This sheet, stacked 36 mm high, carries the magnets of a fast-reversing servo motor. Millimetres from the shaft's axis.
- Shaft: 18 across, with a keyway 4 wide whose floor lies at 7.8. The stack slides on and is glued.
- Ten magnets, glued on: flat backs 9.6 wide, 3 thick in the middle and 1.5 at the edges. Their crowns must lie at radius 19.5, under a wound band.
- One magnet's middle lies over the keyway.
- Torque 4 Nm, reversing; up to 8,000 rpm.
- Inertia should be as low as the field allows.
- 1.44 million sheets a year.

The magnets have flat backs, so the sheet is a ten-sided ring with its flats 16.5 mm from the axis: 19.5 less the magnet's 3. It is stamped from 0.5 mm M400-50A coated with bonding varnish, 72 to a stack.

A nib 0.9 mm wide stands at each corner, out to radius 18. It keeps the magnets evenly spaced while the glue sets.

Under the middle of each magnet is a 5 mm hole at radius 12.6. The flux divides there and turns toward both neighbours, so little iron is missed. The ten holes take 54 g off the stack and about 0.09 kg cm² off its inertia.

The bore is 18.06 mm, which leaves a film for glue. A tongue, 3.94 mm wide, runs in the keyway with 0.1 mm over its floor. It lines up the sheets and backs the glue against reversing torque. As drawn, its root also fills the lowest 0.2 mm of the hole above it and leaves a flat 2 mm long there. The flat serves nothing: the root must end below radius 10.1 before the die is made, so that all ten holes are round.

The part in CadQuery (millimetres):

```python
"""Rotor lamination. Ten flats for the magnets, with a nib between each two and a lightening hole under each, and a tongue for the shaft's keyway."""

import math

import cadquery as cq

sheet_t = 0.5
poles, core_flat = 10, 16.5
nib_w, nib_r, light_d, light_r = 0.9, 18, 5, 12.6
glue_gap = 0.06
tongue_w = 4
tongue_h = 1.2
core_d = 18
tongue_r = core_d / 2 - tongue_h + 0.1

nib = (
    cq.Workplane("XY")
    .box(2 * nib_w, nib_w, sheet_t, centered=(True, True, False))
    .edges("|Z")
    .fillet(sheet_t / 2)
)
nibs = (
    cq.Workplane("XY")
    .polarArray(nib_r - nib_w, 0, 360, poles)
    .eachpoint(lambda loc: nib.val().moved(loc))
)

tongue = (
    cq.Workplane("XY")
    .box(tongue_w - glue_gap, 2 * tongue_h, sheet_t, centered=(True, True, False))
    .edges("|Z")
    .fillet(sheet_t / 2)
    .translate((0, tongue_r + tongue_h, 0))
)

lamination = (
    cq.Workplane("XY")
    .polygon(poles, 2 * core_flat / math.cos(math.pi / poles))
    .circle((core_d + glue_gap) / 2)
    .polarArray(light_r, 90, 360, poles)
    .circle(light_d / 2)
    .extrude(sheet_t)
    .union(nibs)
    .union(tongue)
)

result = lamination
```
